Job: carry the twelve moving cylinders of a vacuum capacitor, and close the inner end of its water space. z = 0 is the front face, in vacuum; z runs towards the drive.

Interfaces:
- Cylinders 13 mm long, outside diameters 71 to 101.8 mm in steps of 2.8 mm, wall 0.3 mm, pointing to −z.
- Fixed cylinders between them, 72.4 to 103.2 mm outside. At their closest the smallest reaches z = 4.7 and each larger one 1.2 mm more. Keep 1.5 mm away.
- Nickel-alloy bellows cuffs: 44 mm bore from z = 22 to 25, and 30 mm bore from z = 25 to 28. Water at 2 bar lies between them.
- Pull rod: 21.97 mm, seated at z = 28, with a 17.98 mm spigot 4.7 mm long.
- Surrounding ceramic: 108 mm bore.

Thrust to −z is up to 554 N. Cylinder gaps are 0.4 mm. Quantity 2,000 a year.

Water on one side and vacuum on the other call for one solid piece, without joints between them. It is turned from oxygen-free copper bar, which also takes heat from the cylinders to the water.

The front is a staircase. Each cylinder slips over a turned seat with 0.02 mm of play and stands against the next shoulder. Shoulders rise by 1.2 mm, so each stays 2 mm from the fixed tip that faces it. All seats are cut in one chucking to js7, since any offset comes out of the 0.4 mm gaps.

The back carries two spigots, 0.16 mm smaller than the cuffs, because copper outgrows nickel alloy at braze heat. An 18 mm socket centres the rod. A pocket in front, 58 mm across and 15 mm deep, removes 0.35 kg and still leaves 8 mm of copper below the socket.

The part in CadQuery (millimetres):

```python
"""Moving support. Its back is the end disc of both bellows."""

import cadquery as cq

EDGE = 0.3  # broken edges and lead-ins
CENTRING_PLAY = 0.02  # mean, of each metal fit between the two sets of electrodes; with the guide they leave 0.27 of the gap
COLLAR_R = 1
PAIRS = 12
FIRST_D = 71
WALL = 0.3
GAP = 0.4
STEP_D = 4 * (WALL + GAP)
MOVING_DS = [FIRST_D + k * STEP_D for k in range(PAIRS)]
FIXED_DS = [d + STEP_D / 2 for d in MOVING_DS]
STEP = 4 * WALL  # each cylinder is centred and held round by a turned step
HUB_L, HUB_H, POCKET_D, POCKET_DEPTH = 6.7, 22, 58, 15
OUTER_BELLOWS_BORE = 44
INNER_BELLOWS_BORE = 30
CUFF_L, CUFF_PLAY = 3, 0.16  # the cuffs lap copper spigots, which close the play to 0.02 to 0.06 at braze heat
STEM_SPIGOT_D = 18
STEM_SPIGOT = 5


def boss(d, z0, z1):
    return cq.Workplane("XY", origin=(0, 0, z0)).circle(d / 2).extrude(z1 - z0)


def rims(*places):
    """Picks the circular edges at these (diameter, z)."""
    return lambda e: e.geomType() == "CIRCLE" and any(
        abs(2 * e.radius() - d) + abs(e.Center().z - z) < 1e-3 for d, z in places)


seats, top = [d - 2 * WALL - CENTRING_PLAY for d in MOVING_DS], HUB_H + 2 * CUFF_L
spigots = (OUTER_BELLOWS_BORE - CUFF_PLAY, top - CUFF_L), (INNER_BELLOWS_BORE - CUFF_PLAY, top)

support = boss(seats[0], 0, HUB_H)
for k, d in enumerate([*seats[1:], FIXED_DS[-1]]):
    support = support.union(boss(d, HUB_L + k * STEP, HUB_H))
for d, z in spigots:
    support = support.union(boss(d, HUB_H, z))

result = (
    support
    .cut(boss(POCKET_D, 0, POCKET_DEPTH))
    .cut(boss(STEM_SPIGOT_D, top - STEM_SPIGOT, top))
    .edges()
    .filter(rims((FIXED_DS[-1], HUB_H), (seats[0], 0), (POCKET_D, 0), (POCKET_D, POCKET_DEPTH)))
    .fillet(COLLAR_R)
    .edges()
    .filter(rims((STEM_SPIGOT_D, top), *spigots))
    .chamfer(EDGE)
)
```
